Between the case and the crown of a pocket-watch dice spinner sits this collar. It guides the crown's stem and stops its travel. All heights are from the wheel axis.

The case offers a flat seat, 20.8 mm across, at 38.6 and a 14 mm hole through to the inside. The stem is 9.7 across and slides 8 mm. The crown's head has a flat lower face, 10.6 across, which must be stopped at 41.8; a thumb may push there with 30 N.

Inside, a carrier slides in from the back, with a slot 14.4 wide above height 32.1. Two pointed tongues in it, at height 34.2, stand 12.6 apart at their tips and are there to hold the collar in. A tang 5.2 wide, reaching up to 35.6 on the centre line, comes in with the carrier.

The collar is in plain view. Indoor use, up to 40 °C, 150 a year.

The 30 N goes from the crown's head into the top face and out through the flange, so the collar is a flanged bush. I print it solid in PLA, top face down, which keeps the bore upright and round.

The bore is 10.1 mm, 0.2 clear of the stem on each side. The head then lands on a ring from 10.1 to 10.6 mm: 30 / 8.1 = 3.7 MPa, low for PLA. The flange is 20.4 mm across and curves in to 17.8 at the top.

The sleeve is 14.08 mm across, just tight enough in its hole not to rattle, with a chamfer to start it. A printed press fit varies too much to rely on, so a V-groove at height 34.2 takes the carrier's tongues. It leaves about 1 mm of wall.

At the back a gate, 6.4 mm wide and open up to height 36.2, lets the tang in sideways. Without it the tang would strike the sleeve, which reaches down to 32.7.

The part in CadQuery (millimetres):

```python
"""Collar."""

import cadquery as cq

PLAY = 0.2  # sliding fits, on each side
ROOM = 0.6  # between pieces that pass each other
LEAD = 0.3  # lead-in chamfers
TANG_W = 4
TANG_TOP = 35.6
PRONG_BARB_H = 0.6
COLLAR_D, COLLAR_TOP_D, COLLAR_BULGE, COLLAR_TOP = 20.4, 17.8, 39, 41.8
COLLAR_SEAT, SLEEVE_D, SLEEVE_END = 38.6, 14, 32.7
SLEEVE_TIGHT = 0.08  # on the diameter, against rattling; the carrier's tongues hold the collar in
TONGUE_Y, TONGUE_H = 34.2, 0.9
STEM_D = 9.7

collar = (
    cq.Workplane("XZ")
    .moveTo(COLLAR_TOP_D / 2, COLLAR_TOP)
    .lineTo(0, COLLAR_TOP)
    .lineTo(0, COLLAR_SEAT)
    .lineTo(COLLAR_D / 2, COLLAR_SEAT)
    .lineTo(COLLAR_D / 2, COLLAR_BULGE)
    .tangentArcPoint((COLLAR_TOP_D / 2, COLLAR_TOP), relative=False)
    .close()
    .revolve(360, (0, 0, 0), (0, 1, 0))
)
sleeve = (
    cq.Workplane("XY", origin=(0, 0, SLEEVE_END))
    .circle((SLEEVE_D + SLEEVE_TIGHT) / 2)
    .extrude(COLLAR_SEAT - SLEEVE_END)
    .faces("<Z")
    .edges()
    .chamfer(LEAD)
)
collar = collar.union(sleeve).faces(">Z").workplane(origin=(0, 0, 0)).hole(STEM_D + 2 * PLAY)

# Groove for the carrier's tongues, and a gate at the back through which the tang comes in
groove = (
    cq.Workplane("XZ")
    .pushPoints([(SLEEVE_D / 2 + PLAY, TONGUE_Y)])
    .polygon(4, 2 * (TONGUE_H + PLAY))
    .revolve(360, (0, 0, 0), (0, 1, 0))
)
gate = cq.Workplane("XY").box(
    TANG_W + 2 * (PRONG_BARB_H + ROOM), SLEEVE_D, TANG_TOP + ROOM, centered=(True, False, False)
)
collar = collar.cut(groove).cut(gate)

result = collar
```
